People walk beside our tracked carton handler, and this cover keeps hands and feet out of the wheels inside each belt's loop, while air and dust must still pass. Measured from the vehicle's middle, forward and up from the line of the end axles, four M8 standoffs end 232 mm outside the hull at (-245, -83), (10, -87), (20, -15) and (352, 13) mm, with a rubber buffer 2 mm further in at (540, 0). A 12 mm steel tube, bent into a closed loop whose centreline runs 129 mm round a straight line 1,150 mm long, is welded behind the cover's edge; the belt's inside lies 147 mm from the same axle line, and 200 covers are needed a year.

A large guard that only has to stop a foot can be thin if its edge is stiff. I take 2 mm DC01, cut by laser and left flat, 1,408 × 258 mm with round ends. Its edge ends on the tube's centreline, where it is welded, and so stays 18 mm inside the belt's straight runs.

The openings are narrow enough to keep a hand out, and to stop a finger short of the wheels. Six cranked slots are at most 8 mm wide, the four rings of arcs over the rear wheel 8 mm, and the 60 holes over the front one 6 mm. All are cut in the same pass as the outline.

Behind part of the slot at 308 mm a road wheel turns in the open, 55 mm in from the cover's face. Through a slot 10 mm wide a finger could reach it: ISO 13857 asks for 80 mm behind a slot of 8 to 10 mm, 25 mm more than there is, but only 20 mm behind one of 6 to 8 mm.

The belt needs the 12 mm left between its straight runs and the tube, and a finger can still reach the wheels through that gap. That risk stays, so each cover carries a sign that warns against reaching in: a triangle of 100 mm a side, stuck on the outer face after painting. It sits 150 mm forward of the vehicle's middle, clear of slots and screws.

Four 9 mm holes match the standoffs. The front end reaches 350 mm past the last screw, so it comes to rest on the buffer when someone pushes it there.

The model, in build123d:

```python
"""Track cover.

x runs forward from the vehicle's middle, y up from the floor; the line of the end axles is at y = 187.
After painting, a warning sign is stuck on the outer face at (150, 187).
"""

import math
from build123d import *

CLEAR = {3: 3.4, 4: 4.5, 5: 5.5, 6: 6.6, 8: 9, 10: 11, 12: 13.5}
TRACK_OUT = 187
AXLE_Z = TRACK_OUT
COVER_T = 2
COVER_R = 135
COVER_Y = 575
RIM_D = 12
COVER_SLOTS = (-385, -268, -151, 308, 425, 542)
COVER_SCREWS = [(-245, 104), (10, 100), (20, 172), (352, 200)]
DOWN = (Align.CENTER, Align.CENTER, Align.MAX)


def outline(points, plane=Plane.XY):
    """A face through corners (u, v), or (u, v, radius) where a corner is round."""
    marks = []
    for k, corner in enumerate(points):
        at, radius = Vector(*corner[:2]), corner[2] if len(corner) > 2 else 0
        back, on = ((Vector(*points[i % len(points)][:2]) - at).normalized() for i in (k - 1, k + 1))
        half = math.radians(back.get_angle(on)) / 2
        run = radius / math.tan(half)
        marks.append([at + back * run, at + (back + on).normalized() * (radius / math.sin(half) - radius), at + on * run] if radius else [at])
    edges = [Edge.make_three_point_arc(*m) for m in marks if len(m) == 3]
    edges += [Edge.make_line(a[-1], b[0]) for a, b in zip(marks, marks[1:] + marks[:1]) if (a[-1] - b[0]).length > 1e-6]
    return plane * Face(Wire.combine(edges)[0])


def level(points, z):
    return [Pos(x, y, z) for x, y in points]


def holes(places, d, depth):
    with Locations(*places):
        Cylinder(d / 2, depth, align=DOWN, mode=Mode.SUBTRACT)


with BuildPart() as cover:
    with BuildSketch():
        with Locations((0, AXLE_Z)):
            SlotCenterToCenter(2 * COVER_Y, 2 * COVER_R - RIM_D)
        for y in COVER_SLOTS:  # at most 8 wide, to stop a finger short of the road wheels
            add(outline([(y + dy, AXLE_Z + dz) for dy, dz in ((-4, 76), (-4, 2), (-42, -70), (-33, -70), (4, 1), (4, 76))]), mode=Mode.SUBTRACT)
        for ring, radius in enumerate((26, 47, 68, 89)):  # the round vent over the idler
            for k in range(4):
                SlotArc(CenterArc((-COVER_Y, AXLE_Z), radius, 45 * ring + 90 * k + 17, 56), 8, mode=Mode.SUBTRACT)
        for ring in range(1, 5):  # the pierced vent over the sprocket
            with Locations((COVER_Y + 60, AXLE_Z)):
                with PolarLocations(13 * ring, 6 * ring):
                    Circle(3, mode=Mode.SUBTRACT)
    extrude(amount=COVER_T)
    holes(level(COVER_SCREWS, COVER_T), CLEAR[8], COVER_T)

result = cover.part
```
